- Keeps a flexible bearing on the oval cam of a hollow shaft, and passes the shaft's axial load of up to 220 N to a ball bearing. It turns with the shaft, in grease, at up to 7,300 rpm.
- Datum: the ball bearing's end face. That bearing's inner ring is 28.8 mm outside; its shield starts at 29.2 mm and doesn't turn with the shaft.
- The cam's end face and the flexible bearing both start 1.5 mm from the datum. The flexible bearing's inner ring spans 30.3 to 32.8 mm, and its outer ring starts at 39.8 mm.
- The shaft is 25.01 mm across, with an R0.5 fillet where it meets the cam.
- One per reducer, 3,000 a year.

The two bearings need different contact diameters, so a plain washer won't do. One wide enough for the flexible bearing would run right in front of the ball bearing's shield.

The collar is therefore stepped. A 28 mm face, 0.5 mm high, touches only the ball bearing's inner ring. The rest is 33 mm across, which backs the flexible bearing's ring over nearly its whole width and stays 0.5 mm off the ball bearing's end face.

The width is 1.5 mm, the whole gap, so the cam's end face pushes straight through to the ball bearing. The bore is 25.04 mm and slides on by hand. A 0.5 mm chamfer on the cam side clears the shaft's fillet; without it the collar would ride up on the radius and stand off the cam.

At 220 N plain C45 is ample. The collar is turned from tube and parted off, and the parted face is ground to width, since that sets where both bearings sit.

The model, in FreeCAD:

```python
"""Retaining collar."""

import FreeCAD as App
import Part
from FreeCAD import Vector

LEAD_IN = 0.5
PILOT_PLAY = 0.03  # added to the bore, so that the collar slides onto the shaft
PRESS = 0.01  # the shaft is this much over the ball bearing's bore, k5
BEARING_BORE = 25
JOURNAL_D = BEARING_BORE + PRESS
ABUTMENT_D, ABUTMENT_H = 28, 0.5
COLLAR_D, COLLAR_T = 33, 1.5
COLLAR_SECTION = [
    (JOURNAL_D + PILOT_PLAY, 0),
    (ABUTMENT_D, 0),
    (ABUTMENT_D, ABUTMENT_H),
    (COLLAR_D, ABUTMENT_H),
    (COLLAR_D, COLLAR_T),
    (JOURNAL_D + PILOT_PLAY + 2 * LEAD_IN, COLLAR_T),
    (JOURNAL_D + PILOT_PLAY, COLLAR_T - LEAD_IN),
]


def half_section(corners):
    """The sketch of a turned piece, right of its axis."""
    points = [Vector(d / 2, 0, z) for d, z in corners]
    return Part.Face(Part.makePolygon(points + points[:1]))


collar = half_section(COLLAR_SECTION).revolve(Vector(0, 0, 0), Vector(0, 0, 1), 360)

result = collar
Part.show(result)
```
